- One of two uprights carrying a tilting mirror, in a traditional style. 40,000 a year.
- Datum: floor and post axis.
- Pivot: 6 mm stud across the post, 906 mm up. An 18 mm washer slides on the inner face, 19 mm from the axis. Outside, a 16 x 5 mm rubber washer squeezed to 4 mm, an 18 x 1.6 mm washer, then a 23 mm collar whose face is 20.1 mm from the axis.
- Stretcher: 68 x 18 mm end on the inner face, centred 212 mm up; M6 x 70 countersunk screws at 192 and 232 mm.
- Feet: front and back, 19 mm from the axis. Dovetail tails 8.5 mm deep, 14.6 mm wide narrowing to 10.3 at the face, 1.5° upward taper a side, round nose 84 mm above the post's end at 141 mm.
- Finial below, on a 6 mm dowel screw entering 35 mm.
- Loads: 200 N down on top; 60 N knock at the pivot.

Most of the neighbours want a flat face 19 mm from the axis, so I start from a 38 mm beech square and leave it square at two blocks, turning the rest between centres. The post is 831 mm long.

The weakest neck is about 26 mm across, 444 mm below the pivot. The knock gives 60 × 444 / 1,700 ≈ 16 MPa there, which beech carries easily.

Two dovetail slots, 9 mm deep, are routed from the lower end. They taper with the tails and end round, so the closed end stops each foot. That leaves 20 mm of wood between them for the lower stretcher screw and, below it, a 4.2 mm pilot 37 mm deep for the dowel screw.

The rubber washer sits in a pocket 20 mm across and 4.5 mm deep. The collar then stands 1.1 mm off the face, and lands on the wood if someone overtightens it.

The model, in CadQuery:

```python
"""Post. Turned from a square, which stays as two blocks. Its outer face is +x."""

import math
import cadquery as cq

PIVOT_Z = 906
BOLT_HOLE = 6.5
BOLT_HEAD = 13.4
FINIAL_PILOT = 4.2
FINIAL_BORE = 37
POCKET_D, POCKET_DEPTH = 20, 4.5  # for the rubber, under the collar
BLOCK, CORNER_R, TOP_BLOCK_H = 38, 26, 52
GROOVE_R = 1.2  # the creases between beads keep the tool's radius
POST_Z, MIDDLE_Z, SHAFT_HALF, POST_TOP = 141, 576, 301, 972
LOW_BLOCK = (POST_Z + 7, MIDDLE_Z - SHAFT_HALF)
TOP_BLOCK = (MIDDLE_Z + SHAFT_HALF, MIDDLE_Z + SHAFT_HALF + TOP_BLOCK_H)
POST_END = [(18, POST_Z), [(22.5, POST_Z + 3), (CORNER_R, LOW_BLOCK[0])]]
MIDDLE_BEAD = [(12.5, -13), [(17.5, 0), (12.5, 13)]]
SHAFT = [MIDDLE_BEAD[1][1],  # from the middle outward, the same both ways
         [(13.5, 16), (12.5, 19)], [(13.5, 23), (16, 28)], [(15.5, 41.5)], [(17.5, 49.5), (15.5, 57.5)],  # ring, cove and two beads
         [(17.5, 66), (16.5, 74)], [(14, 87)], [(15.5, 155)], [(14.5, 259)],  # swell, waist and vase
         [(17.5, 268), (15.5, 276)], [(18, 284), (15.5, 291)], [(21.5, 295), (CORNER_R, SHAFT_HALF)]]  # two beads and the block's shoulder
BALL = [(0, POST_TOP), [(10, POST_TOP - 3), (18, POST_TOP - 15.5)], [(16.5, POST_TOP - 34)], [(22, POST_TOP - 37.5), (CORNER_R, TOP_BLOCK[1])]]
DOVETAIL_W, DOVETAIL_DEPTH, DOVETAIL_ANGLE = 15, 9, 76  # the slot, at its open end
DOVETAIL_L, DOVETAIL_TAPER = 79, 1.5  # it narrows upward by so many degrees a side, so the tail enters freely
STRETCHER_Z = 212
BOLT_SPACING = 40
BOLT_Z = [STRETCHER_Z + s * BOLT_SPACING / 2 for s in (-1, 1)]


def arcs(section, rows, base=0, way=1):
    """A run of arcs from its first point: through two points, or on from the last arc to one point.
    Heights count from base, upward or (way = -1) downward."""
    section = section.moveTo(rows[0][0], base + way * rows[0][1])
    for row in rows[1:]:
        points = [(x, base + way * z) for x, z in row]
        if len(points) == 2:
            section = section.threePointArc(*points)
        else:
            section = section.tangentArcPoint(points[0], relative=False)
    return section


def post_section():
    """The half section between the turned outline and the axis, its creases eased to the turning tool."""
    section = cq.Workplane("XZ").moveTo(0, POST_Z).lineTo(*POST_END[0])
    section = arcs(section, POST_END).lineTo(CORNER_R, LOW_BLOCK[1])
    section = arcs(section, SHAFT, MIDDLE_Z, -1)
    section = arcs(section, MIDDLE_BEAD, MIDDLE_Z)
    section = arcs(section, SHAFT, MIDDLE_Z).lineTo(CORNER_R, TOP_BLOCK[1])
    section = arcs(section, BALL).moveTo(0, POST_TOP).lineTo(0, POST_Z).wire()
    face = cq.Face.makeFromWires(section.val())

    # a crease lies at the foot of each bead, cove and shoulder
    grooves = [SHAFT[0], *(a[-1] for a, b in zip(SHAFT[1:], SHAFT[2:]) if len(b) == 2)]
    creases = [(x, MIDDLE_Z + s * z) for s in (-1, 1) for x, z in grooves] + [BALL[2][0]]
    vertices = [
        min(face.Vertices(), key=lambda v: (v.Center() - cq.Vector(x, 0, z)).Length)
        for x, z in creases
    ]
    return face.fillet2D(GROOVE_R, vertices)


def dovetail():
    """The slot in the -y face. It runs up from the post's lower end, and closes in on a round end."""
    taper = math.radians(DOVETAIL_TAPER)
    past = DOVETAIL_DEPTH
    r = DOVETAIL_W / 2 * math.cos(taper) - DOVETAIL_L * math.sin(taper)
    x, z = r * math.cos(taper), DOVETAIL_L + r * math.sin(taper)
    mouth = DOVETAIL_W / 2 + past * math.tan(taper)
    return (
        cq.Workplane("XZ", origin=(0, DOVETAIL_DEPTH - BLOCK / 2, POST_Z))
        .moveTo(mouth, -past)
        .lineTo(x, z)
        .threePointArc((0, DOVETAIL_L + r), (-x, z))
        .lineTo(-mouth, -past)
        .close()
        .extrude(DOVETAIL_DEPTH, taper=90 - DOVETAIL_ANGLE)
    )


slot = dovetail()
outer_face = cq.Workplane("YZ", origin=(BLOCK / 2, 0, 0))

post = (
    cq.Workplane("XZ")
    .add(post_section())
    .revolve(360, (0, 0, 0), (0, 1, 0))
    .intersect(cq.Workplane("XY").box(BLOCK, BLOCK, 2 * POST_TOP, centered=(True, True, False)))
    .cut(slot)
    .cut(slot.rotate((0, 0, 0), (0, 0, 1), 180))
)
post = (
    post.copyWorkplane(outer_face)
    .pushPoints([(0, z) for z in BOLT_Z])
    .cskHole(BOLT_HOLE, BOLT_HEAD, 90)
)
post = (
    post.copyWorkplane(outer_face)
    .pushPoints([(0, PIVOT_Z)])
    .cboreHole(BOLT_HOLE, POCKET_D, POCKET_DEPTH)
)
post = post.cut(
    cq.Workplane("XY", origin=(0, 0, POST_Z)).circle(FINIAL_PILOT / 2).extrude(FINIAL_BORE)
)

result = post
```
